- Turns a hand-driven screw's rotation into 28 mm of straight travel and pushes a valve stem.
- Datum: the nut's seat on the stem. The stem has a recess 18 x 5.5 mm and three M3 threads, 4.2 mm deep, on a 13.5 mm radius.
- Screw: Tr12 x 2 left hand. Its 16 mm collar, 3 mm long, must stop the nut at 7.5 mm above the datum. Full thread ends 5 mm short of the collar.
- Housing: 38 mm bore.
- A slider with an M4 x 12 screw stops rotation. It sits 18.2 mm off the axis, centred 4 mm above the datum.
- Loads: 2.7 kN along the axis and 5 N m at the open stop.
- In air, greased, up to 100 °C.
- Yearly need: 400.

Sliding on a steel screw by hand calls for brass, and C360 also turns and threads quickly. Spigot, outside and thread come from one chucking, so the stem runs true to the screw.

Thread length matters most at the open end, where the screw's thread runs out before its collar. I carry the thread down through a 5 mm spigot into the stem's recess. That leaves 6.5 mm engaged at the open stop, about 3¼ turns: 2700 N on some 112 mm² is 24 MPa. A 17 x 2.5 mm recess in the top swallows most of the collar and keeps the drive short.

The body is 10 mm long and 37.85 mm across, so the housing guides it. Three counterbores, 3.5 mm deep, sink the M3 heads below the top. A flat seats the slider, with an M4 thread 7.5 mm deep that stops short of the main thread.

The model, in build123d:

```python
"""Drive nut."""

from math import cos, radians, sin, tan
from build123d import *

EDGE = 0.3  # broken edges
CLEAR = {3: 3.4, 4: 4.3, 5: 5.5}  # clearance holes of metric screws
PITCH = {3: 0.5, 4: 0.7, 5: 0.8, 6: 1, 8: 1.25}
TUBE_BORE = 38
TUBE_END = 88
SLIDER_Z = 18.2
SLIDER_H = 4.8
STROKE, OPENED = 28, 9  # stem travel; the valve stands this far from shut
LEAD_D, LEAD, ROOT_W, ROOT_PLAY, THREAD_EDGE = 12, 2, 0.7, 0.5, 1  # ISO 2904 Tr12 x 2, left hand
NUT_L, NUT_BACK, SPIGOT_D, SPIGOT_L, NUT_SINK_D, NUT_SINK = 10, 6, 18, 5, 6, 3.5
NUT_SCREWS = [(13.5 * cos(radians(a)), 13.5 * sin(radians(a))) for a in (30, 150, 270)]
BEARING_L = 11.5
COLLAR_D = 16
COLLAR_L = 3
COLLAR_ROOM = 2.5
NUT_TAP = (4, 7.5, 9)
BEARING_X = TUBE_END - BEARING_L
NUT_SHUT = BEARING_X - COLLAR_L + COLLAR_ROOM - STROKE - NUT_L
NUT_X = NUT_SHUT + OPENED
CRANK_ANGLE = 172
NUT_MOUTH, NUT_FLOOR = LEAD_D + 2 * ROOT_PLAY, NUT_L - COLLAR_ROOM
NUT_INSIDE = [(NUT_MOUTH, -SPIGOT_L), (LEAD_D - LEAD, THREAD_EDGE - SPIGOT_L), (LEAD_D - LEAD, NUT_FLOOR - THREAD_EDGE),
              (NUT_MOUTH, NUT_FLOOR), (COLLAR_D + 1, NUT_FLOOR), (COLLAR_D + 1, NUT_L)]
NUT = [-SPIGOT_L, (SPIGOT_D - 0.06, 0), (TUBE_BORE - 0.15, NUT_L)]
SPINDLE_GROOVE = BEARING_X - COLLAR_L - LEAD  # where each thread's groove begins, so that the two mesh
NUT_GROOVE = NUT_L + (SPINDLE_GROOVE - NUT_X - NUT_L + LEAD * (0.5 + CRANK_ANGLE / 360)) % LEAD
UP = (Align.CENTER, Align.CENTER, Align.MIN)


def outline(steps, edge=0):
    """The corners of a stepped round, its two ends chamfered by edge."""
    heights = [steps[0]] + [z for _, z in steps[1:]]
    points = [p for (d, z), below in zip(steps[1:], heights) for p in ((d, below), (d, z))]
    if edge:
        (d0, z0), (d1, z1) = points[0], points[-1]
        points = [(d0 - 2 * edge, z0), (d0, z0 + edge), *points[1:-1], (d1, z1 - edge), (d1 - 2 * edge, z1)]
    return points


def revolved(points):
    with BuildPart() as p:
        with BuildSketch(Plane.XZ):
            Polygon(*[(d / 2, z) for d, z in points], align=None)
        revolve(axis=Axis.Z)
    return p.part


def tapped_hole(d, tapped, drilled):
    Hole(d / 2, tapped)
    Hole((d - PITCH[d]) / 2, drilled)


def thread_groove(root, crest, top, bottom):
    """The turns of a left-hand trapezoidal groove, from the height top down past bottom."""
    half = ROOT_W / 2 + abs(crest - root) / 2 * tan(radians(15))
    path = Helix(LEAD, LEAD, root / 2, lefthand=True)
    with BuildPart() as turn:
        with BuildSketch(Plane.XZ):
            Polygon((root / 2, -ROOT_W / 2), (crest / 2, -half), (crest / 2, half), (root / 2, ROOT_W / 2), align=None)
        sweep(path=path, is_frenet=True)
    return [Pos(0, 0, top - n * LEAD) * turn.part for n in range(1, int((top - bottom) / LEAD) + 3)]


groove = thread_groove(LEAD_D + ROOT_PLAY, LEAD_D - LEAD - 0.4, NUT_GROOVE, -SPIGOT_L)
with BuildPart() as p:
    add(revolved(outline(NUT, EDGE) + NUT_INSIDE[::-1]))
    add(groove, mode=Mode.SUBTRACT)
    with Locations((0, 0, NUT_L)), Locations(*NUT_SCREWS):
        CounterBoreHole(CLEAR[3] / 2, NUT_SINK_D / 2, NUT_SINK)
    with Locations(Pos(0, SLIDER_Z, NUT_L - NUT_BACK) * Rot(-90, 0, 0)):
        Box(TUBE_BORE, 2 * NUT_L, SLIDER_H, align=UP, mode=Mode.SUBTRACT)
        tapped_hole(*NUT_TAP)

result = p.part
```
